Fastest of a hobby servo's plastic gears, this one turns at 2,460 rpm on a fixed 1.5 mm steel pin, standing on a 3.4 mm pad, and passes on 0.012 N m at stall. Up from the pad, a brass motor pinion of 9 teeth, module 0.3, 3.5 mm over its tips and 2.18 mm at its roots, drives it from -0.2 to 1.8 at 8.7 mm centres and 49:9; it drives an acetal wheel of 50 teeth, module 0.3, from 1.5 to 3.0 at 9.2 mm centres and 50:11, and at 3.5 it carries the end of another gear that turns on the same pin at its own speed. The air's humidity varies from 30 to 80%, and 500,000 are made a year.

Nylon 6 runs against brass on one side and acetal on the other, so no two like materials mesh. Its drawback is that it grows in damp air, by about 0.06 mm at this wheel's radius. The 49-tooth wheel is therefore 15.03 mm over its tips, which leaves 0.096 mm to the brass pinion's roots when dry.

The wheel is 1.0 mm thick, enough for the small torque, and clears the acetal wheel above by 0.5 mm. Its own pinion has 11 teeth with a profile shift of 0.55, and 0.67 mm of nylon remains between root and bore.

On top, a plain collar 2.8 mm across and 0.2 mm high carries the next gear, so that gear doesn't rub on the ends of the teeth. The piece is moulded whole, with three gates in wells on the flat side, outside the pad.

The part in FreeCAD (millimetres):

```python
"""First gear."""

import FreeCAD as App
import Part
from FreeCAD import Vector
from math import acos, cos, pi, radians, sin, tan

Z_DECK = 22.3  # the floor of the gear room
WHEEL_1 = (0.3, 49, -0.5, 15.03)
PINION_2 = (0.3, 11, 0.55, 4.19)
PRESSURE_ANGLE, PINION_BACKLASH, WHEEL_BACKLASH = 20, 0.02, 0.04  # what comes off the teeth's thickness
GEAR_BORE_D = 1.54
PIN_LEAD_IN = 0.15
WHEEL_1_H = 1.0
WHEEL_2_H = 1.5
WHEEL_GAP = 0.5
THRUST_PAD_H, COLLAR_D, COLLAR_H = 0.3, 2.8, 0.2  # gear 1 stands on a pad and carries gear 3 on a plain collar
Z_GEAR_1 = Z_DECK + THRUST_PAD_H
Z_GEAR_2 = Z_GEAR_1 + WHEEL_1_H + WHEEL_GAP
Z_GEAR_3 = Z_GEAR_2 + WHEEL_2_H + WHEEL_GAP
GEAR_1_H = Z_GEAR_3 - Z_GEAR_1
GATES, WELL_D, WELL_H = 3, 1.8, 0.2  # each gear's pin gates lie in wells of its flat side, off the thrust faces
GATE_1_R = 3.6


def spline(points):
    curve = Part.BSplineCurve()
    curve.interpolate(points)
    return curve.toShape()


def teeth(z, gear, backlash, first):
    """An involute spur gear's outline with round roots; one tooth points at the angle first."""
    module, count, shift, tip_d = gear
    alpha = radians(PRESSURE_ANGLE)
    pitch_r = module * count / 2
    base_r, tip_r, root_r = pitch_r * cos(alpha), tip_d / 2, pitch_r - module * (1.25 - shift)
    foot_r = root_r + module / 4
    thickness = module * (pi / 2 + 2 * shift * tan(alpha)) - backlash

    def half_angle(r):
        roll = acos(min(base_r / r, 1))
        return thickness / (2 * pitch_r) + tan(alpha) - alpha - tan(roll) + roll

    def point(r, angle):
        return Vector(r * cos(angle), r * sin(angle), z)

    radii = [foot_r + (tip_r - foot_r) * k / 6 for k in range(7)]
    edges = []
    for k in range(count):
        at, step = radians(first) + 2 * pi * k / count, 2 * pi / count
        rising = [point(r, at - half_angle(r)) for r in radii]
        falling = [point(r, at + half_angle(r)) for r in reversed(radii)]
        edges += [
            spline(rising),
            Part.Arc(rising[-1], point(tip_r, at), falling[0]).toShape(),
            spline(falling),
            Part.Arc(falling[-1], point(root_r, at + step / 2), point(foot_r, at + step - half_angle(foot_r))).toShape(),
        ]
    return Part.Face(Part.Wire(edges))


def pinion(z, gear, toward):
    """A pinion, with a tooth toward its wheel."""
    return teeth(z, gear, PINION_BACKLASH, toward)


def wheel(z, gear, toward):
    """A wheel, with a gap toward its pinion."""
    return teeth(z, gear, WHEEL_BACKLASH, toward + 180 / gear[1])


def gate_wells(r):
    """The wells that keep the marks of the pin gates under a gear's flat side."""
    wells = []
    for k in range(GATES):
        angle = 2 * pi * k / GATES
        centre = Vector(r * cos(angle), r * sin(angle), 0)
        wells.append(Part.makeCone(WELL_D / 2, WELL_D / 2 - WELL_H, WELL_H, centre))
    return wells


def rims(part, z, d):
    """The circular edges of diameter d at height z."""
    return [
        e for e in part.Edges
        if isinstance(e.Curve, Part.Circle) and abs(e.Curve.Center.z - z) < 0.01 and abs(2 * e.Curve.Radius - d) < 0.09
    ]


gear = wheel(0, WHEEL_1, 90).extrude(Vector(0, 0, WHEEL_1_H))
gear = gear.fuse(pinion(WHEEL_1_H, PINION_2, 90).extrude(Vector(0, 0, GEAR_1_H - COLLAR_H - WHEEL_1_H)))
gear = gear.fuse(Part.makeCylinder(COLLAR_D / 2, COLLAR_H, Vector(0, 0, GEAR_1_H - COLLAR_H))).removeSplitter()
gear = gear.cut(Part.makeCylinder(GEAR_BORE_D / 2, GEAR_1_H))
gear = gear.makeChamfer(PIN_LEAD_IN, rims(gear, 0, GEAR_BORE_D))
for well in gate_wells(GATE_1_R):
    gear = gear.cut(well)

result = gear
Part.show(result)
```
